This plate joins one end of an engraver's bridge beam to its wheels. The same plate should serve left and right. Datum: y from the beam's middle, rearward positive; z from the bench.

- Beam end, 20 x 30, centred at z 82: M5 at z 76 and 88, 2.5 mm dowels at y ±6.5, z 92.5.
- Motor at y -38, z 83: M3 on a 31 square. The shaft, 5 in diameter, reaches 1 mm into the plate.
- Upper wheel axles, 5 in diameter: z 68.94, y -72 and 22.7.
- Lower axles, 5 in diameter: z 21.56, y -70 and 20, each adjustable by 0.8 up and down for preload.
- Circuit board: M2.5 at y -80.5 and 30.5, z 30 and 60.
- Chain bracket: M3 at y 16 and 28, z 89.
- Travel ends when the plate meets frame posts 62 high: front edge at y -83, rear edge at y 33.

Load: 160 N down from the beam. 3,000 a year.

All the interfaces lie in one plane, so a flat plate is enough: 5 mm 6061, laser-cut to outline, with the holes made on a mill because the dowels and axles need true positions. The dowel holes are reamed 0.03 over the pins, and they set the plate square on the beam.

The upper axles get round holes. The lower ones get upright slots, 7.1 x 5.3, which allow about 1 each way. An M2.5 thread runs up from the bottom edge into each slot, so a small screw can push the axle up against the rail. In a 5 mm edge that thread keeps 1.25 of wall on either side.

Board and bracket holes are tapped through. Every hole in the faces goes right through and the edge threads lie at mid-thickness, so the plate can be used on either side.

The outline is 116 long, so its ends meet the posts. Its top rises to 104 round the motor screws and steps down in front of them.

CAD program (CadQuery, mm):

```python
"""Side plate."""

import cadquery as cq

SIDES = (-1, 1)
CLEAR = {2.5: 2.9, 3: 3.4, 4: 4.5, 5: 5.5}
DOWEL_D = 2.5
DOWEL_PLAY = 0.03
BAR_W, BAR_H = 20, 30
PORT_Z = 6
RAIL_Z = 43
RAIL_TOP = RAIL_Z + BAR_H / 2
AXLE_D = 5
WHEEL_PRELOAD = 0.06
TOP_WHEEL_D, BEAM_ROOM = 24, 0.7  # the rear top wheels run clear of the beam, and of the posts at the rear stop
TOP_WHEEL_Z = RAIL_TOP + 11 - WHEEL_PRELOAD
TOP_WHEEL_YS = (-72, (BAR_W + TOP_WHEEL_D) / 2 + BEAM_ROOM)
LOW_WHEEL_Z = RAIL_TOP - BAR_H - 6.5 + WHEEL_PRELOAD
LOW_WHEEL_YS = (-70, 20)
BEAM_Z = 82
BEAM_TOP = BEAM_Z + BAR_H / 2
BEAM_DOWEL_AT = [(a * 6.5, 10.5) for a in SIDES]  # they set each side plate square on the beam
PLATE_T, PLATE_FRONT, PLATE_REAR, PLATE_FOOT = 5, -83, 33, 12
SIDE_PLATE = [(PLATE_FRONT, PLATE_FOOT, 2), (-58, PLATE_FOOT, 3), (-53, 16, 6), (3, 16, 6), (8, PLATE_FOOT, 3), (PLATE_REAR, PLATE_FOOT, 2),
              (PLATE_REAR, BEAM_TOP, 2), (-11, BEAM_TOP, 5.5), (-17, 104, 3), (-59, 104, 3), (-59, 78, 5.5), (-77, 78, 3), (PLATE_FRONT, 72, 3)]
AXLE_SLOT, SHAFT_HOLE = (7.1, 5.3), 10
MOTOR_PITCH = 31
MOTOR_HOLES = [(a * MOTOR_PITCH / 2, b * MOTOR_PITCH / 2) for b in SIDES for a in SIDES]
Y_MOTOR_Y, Y_MOTOR_Z = -38, 83
BOARD_AT = (-25, 45)
BOARD_HOLES = [(a * 55.5, b * 15) for a in SIDES for b in SIDES]
Y_BRACKET_SCREWS = [(16, 89), (28, 89)]
LEAD_IN = 0.3

DOWEL_HOLE = DOWEL_D + DOWEL_PLAY
DOWEL_SINK = round(DOWEL_HOLE + 2 * LEAD_IN, 1)

# the outline; a third number rounds that corner
plate = cq.Workplane("YZ").polyline([p[:2] for p in SIDE_PLATE]).close().extrude(PLATE_T)
for y, z, r in SIDE_PLATE:
    corner = cq.selectors.NearestToPointSelector((PLATE_T / 2, y, z))
    plate = plate.edges("|X").edges(corner).fillet(r)

face = cq.Workplane("YZ", origin=(PLATE_T, 0, 0))
foot = cq.Workplane("XY", origin=(PLATE_T / 2, 0, PLATE_FOOT))

plate = (
    plate
    # axle slots of the low wheels
    .copyWorkplane(face)
    .pushPoints([(y, LOW_WHEEL_Z) for y in LOW_WHEEL_YS])
    .slot2D(*AXLE_SLOT, 90)
    .cutBlind(-PLATE_T)
    # beam screws
    .copyWorkplane(face)
    .pushPoints([(0, BEAM_Z + s * PORT_Z) for s in SIDES])
    .hole(CLEAR[5])
    # motor screws and shaft
    .copyWorkplane(face)
    .pushPoints([(Y_MOTOR_Y + a, Y_MOTOR_Z + b) for a, b in MOTOR_HOLES])
    .hole(CLEAR[3])
    .copyWorkplane(face)
    .pushPoints([(Y_MOTOR_Y, Y_MOTOR_Z)])
    .hole(SHAFT_HOLE)
    # beam dowels
    .copyWorkplane(face)
    .pushPoints([(y, BEAM_Z + z) for y, z in BEAM_DOWEL_AT])
    .cskHole(DOWEL_HOLE, DOWEL_SINK, 90)
    # axles of the top wheels
    .copyWorkplane(face)
    .pushPoints([(y, TOP_WHEEL_Z) for y in TOP_WHEEL_YS])
    .hole(AXLE_SLOT[1])
    # M2.5 threads for the board
    .copyWorkplane(face)
    .pushPoints([(BOARD_AT[0] - x, BOARD_AT[1] + y) for x, y in BOARD_HOLES])
    .hole(2.5)
    # M3 threads for the bracket
    .copyWorkplane(face)
    .pushPoints(Y_BRACKET_SCREWS)
    .hole(3)
    # M2.5 threads from the foot up into the axle slots
    .copyWorkplane(foot)
    .pushPoints([(0, y) for y in LOW_WHEEL_YS])
    .circle(2.5 / 2)
    .cutBlind(LOW_WHEEL_Z - PLATE_FOOT - AXLE_D / 2)
)

result = plate
```
